Six of these fixed hinge halves, 60 a year, hang under a 4 mm plate at 60° spacing and carry an aircraft's spring-opened arms. Take the arm's pivot as datum, 55 mm from the aircraft's axis, x outward and z up. The plate's underside is at z = 9, with 3.4 mm holes at x = 5, y = ±20.5 and x = -26, y = ±6, and a notch 28.4 mm wide from x = -23 outward. The arm's socket is 28 mm wide over its bush flanges and turns 90° on a 5 mm pin. A latch 27.8 mm wide turns on a second 5 mm pin at x = -12.5, z = -20, pushed outward by a 3.5 mm coil spring at z = -6. A rubber block, 8 by 25 by 8 mm high, must sit centred at x = -17.2 with its top at z = 14. The arm hits it with about 1,000 N, and the latch then pulls its pin with 1,800 N.

Both shocks should close within one stiff piece, so this is a fork milled from 7075-T6, with the two pivots and the rubber's seat in the same block.

The cheeks stand 28.2 mm apart, which leaves the socket 0.2 mm of play, and are 3.9 mm thick. The latch's pin puts 900 N on each; over the 3.5 mm of bore left beside the chamfer that is 51 MPa.

The rubber lies on a 2.2 mm shelf joined to the back wall and both cheeks. Cutter relief under the shelf's corners clears the latch's hooks. The back wall is 6 mm thick and holds the latch spring in a pocket 3 mm deep.

At 60° spacing, square back corners would run into the next hinge. They taper from 36 to 28.4 mm, which leaves 1.4 mm between neighbours. Ears 48 mm wide reach the two outer screws; the inner two go into blind tapped holes in the wall.

CAD program (OpenSCAD, mm):

```openscad
// Hinge base. A fork under the arm plate, with the pivot, the pawl's pivot, the buffer's shelf and the latch spring's pocket.

$fn = 96;
eps = 0.01;

PITCH = 0.5;  // M3
LEAD_IN = 0.4;  // on bores, forks and pockets
CUTTER_R = 2;
HINGE_DROP = 9;
BASE_W = 36;
BASE_GAP = 28.2;
PIN_BORE = 5;
BASE_FRONT = 9;
BASE_WALL = -23;
BASE_BACK = -29;
BASE_BACK_W = 28.4;
BASE_CORNER = -22;
BASE_CHEEK_LOW = -6;
BASE_WALL_LOW = -10;
BASE_LOBE_R = 5.5;
BASE_FILLET_R = 5.5;
BASE_WINDOW_D = 7;
BASE_EAR_W = 48;
BASE_EAR_T = 4.4;
BASE_EAR_START = -4;
EAR_SCREWS = [[5, 20.5], [5, -20.5]];
WALL_SCREWS = [[-26, 6], [-26, -6]];
BASE_TAP = 7;
BASE_DRILL = 9.5;
SHELF_END = -14;  // the buffer's seat
SHELF_T = 2.2;
SHELF_RELIEF_D = 6;
SHELF_RELIEF_IN = 2.1;
SHELF_RELIEF_AT = [BASE_WALL + SHELF_RELIEF_IN, BASE_GAP / 2 - SHELF_RELIEF_IN];
BUFFER = [8, 25, 8];
TAIL_Z = 14;
SHELF_Z = TAIL_Z - BUFFER[2];  // the tail lands on the buffer
PAWL_X = -12.5;
PAWL_Z = -20;
LATCH_Z = -6;
LATCH_SEAT_D = 4;
LATCH_POCKET = 3;
LATCH_FLOOR = BASE_WALL - LATCH_POCKET;

function arc(x, y, r, from, to) =
    let (n = ceil(abs(to - from) * $fn / 360))
    [for (i = [0:n]) let (a = from + (to - from) * i / n) [x + r * cos(a), y + r * sin(a)]];

// A blind tapped hole down from z = 0, with its drill's point.
module drilled_tap(d, tapped, drilled) {
    r = (d - PITCH) / 2;
    rotate_extrude()
        polygon([[0, eps], [0, -drilled - r / tan(59)], [r, -drilled], [r, -tapped], [d / 2, -tapped], [d / 2, eps]]);
}

// The lead-ins where a bore along y leaves the two outer faces.
module mouths(x, z, diameter, width) {
    for (side = [0, 1])
        mirror([0, side, 0])
            translate([x, -width / 2 + LEAD_IN + eps, z])
                rotate([90, 0, 0])
                    cylinder(h = LEAD_IN + 2 * eps, r1 = diameter / 2 - eps, r2 = diameter / 2 + LEAD_IN + eps);
}

// The lead-in between a base's cheeks, in plan.
module fork_mouth(front, gap) {
    inner = gap / 2 - eps;
    outer = gap / 2 + LEAD_IN + eps;
    polygon([
        [front - LEAD_IN - eps, -inner], [front + eps, -outer],
        [front + eps, outer], [front - LEAD_IN - eps, inner]
    ]);
}

module side_profile() {
    r = BASE_FILLET_R;
    difference() {
        polygon(concat(
            [[BASE_BACK, HINGE_DROP], [BASE_BACK, BASE_WALL_LOW]],
            arc(PAWL_X - BASE_LOBE_R - r, BASE_WALL_LOW - r, r, 90, 0),
            arc(PAWL_X, PAWL_Z, BASE_LOBE_R, 180, 360),
            arc(PAWL_X + BASE_LOBE_R + r, BASE_CHEEK_LOW - r, r, 180, 90),
            arc(BASE_FRONT - r, BASE_CHEEK_LOW + r, r, -90, 0),
            [[BASE_FRONT, HINGE_DROP]]
        ));
        for (p = [[0, 0], [PAWL_X, PAWL_Z]])
            translate(p)
                circle(d = PIN_BORE);
        translate([PAWL_X, 0])
            circle(d = BASE_WINDOW_D);
    }
}

module body() {
    intersection() {
        rotate([90, 0, 0])
            linear_extrude(BASE_W, center = true)
                side_profile();
        // the corners are cut back for the neighbours
        translate([0, 0, HINGE_DROP - BASE_W])
            linear_extrude(BASE_W)
                polygon([
                    [BASE_BACK, -BASE_BACK_W / 2], [BASE_CORNER, -BASE_W / 2], [BASE_FRONT, -BASE_W / 2],
                    [BASE_FRONT, BASE_W / 2], [BASE_CORNER, BASE_W / 2], [BASE_BACK, BASE_BACK_W / 2]
                ]);
    }
    translate([BASE_EAR_START, -BASE_EAR_W / 2, HINGE_DROP - BASE_EAR_T])
        cube([BASE_FRONT - BASE_EAR_START, BASE_EAR_W, BASE_EAR_T]);
}

module buffer_seat() {
    translate([SHELF_END, -BASE_GAP / 2, HINGE_DROP - BASE_W])
        cube([BASE_W, BASE_GAP, BASE_W + eps]);
    translate([BASE_WALL, -BASE_GAP / 2, SHELF_Z - SHELF_T - BASE_W])
        cube([BASE_W, BASE_GAP, BASE_W]);
    // corners cleared for the hooks
    for (side = [-1, 1])
        translate([SHELF_RELIEF_AT[0], side * SHELF_RELIEF_AT[1], SHELF_Z - SHELF_T - BASE_W])
            cylinder(h = BASE_W, d = SHELF_RELIEF_D);
    translate([0, 0, SHELF_Z])
        linear_extrude(HINGE_DROP)
            hull()
                for (x = [BASE_WALL + CUTTER_R, BASE_WALL + BASE_W - CUTTER_R], side = [-1, 1])
                    translate([x, side * (BASE_GAP / 2 - CUTTER_R)])
                        circle(CUTTER_R);
}

difference() {
    body();
    buffer_seat();
    mouths(0, 0, PIN_BORE, BASE_W);
    mouths(PAWL_X, PAWL_Z, PIN_BORE, BASE_W);
    linear_extrude(2 * (HINGE_DROP + eps), center = true)
        fork_mouth(BASE_FRONT, BASE_GAP);
    translate([LATCH_FLOOR, 0, LATCH_Z])
        rotate([0, 90, 0])
            cylinder(h = LATCH_POCKET + eps, d = LATCH_SEAT_D);
    for (p = WALL_SCREWS)
        translate([p[0], p[1], HINGE_DROP])
            drilled_tap(3, BASE_TAP, BASE_DRILL);
    for (p = EAR_SCREWS)
        translate([p[0], p[1], HINGE_DROP - BASE_EAR_T - eps])
            cylinder(h = BASE_EAR_T + 2 * eps, d = 3);
}
```
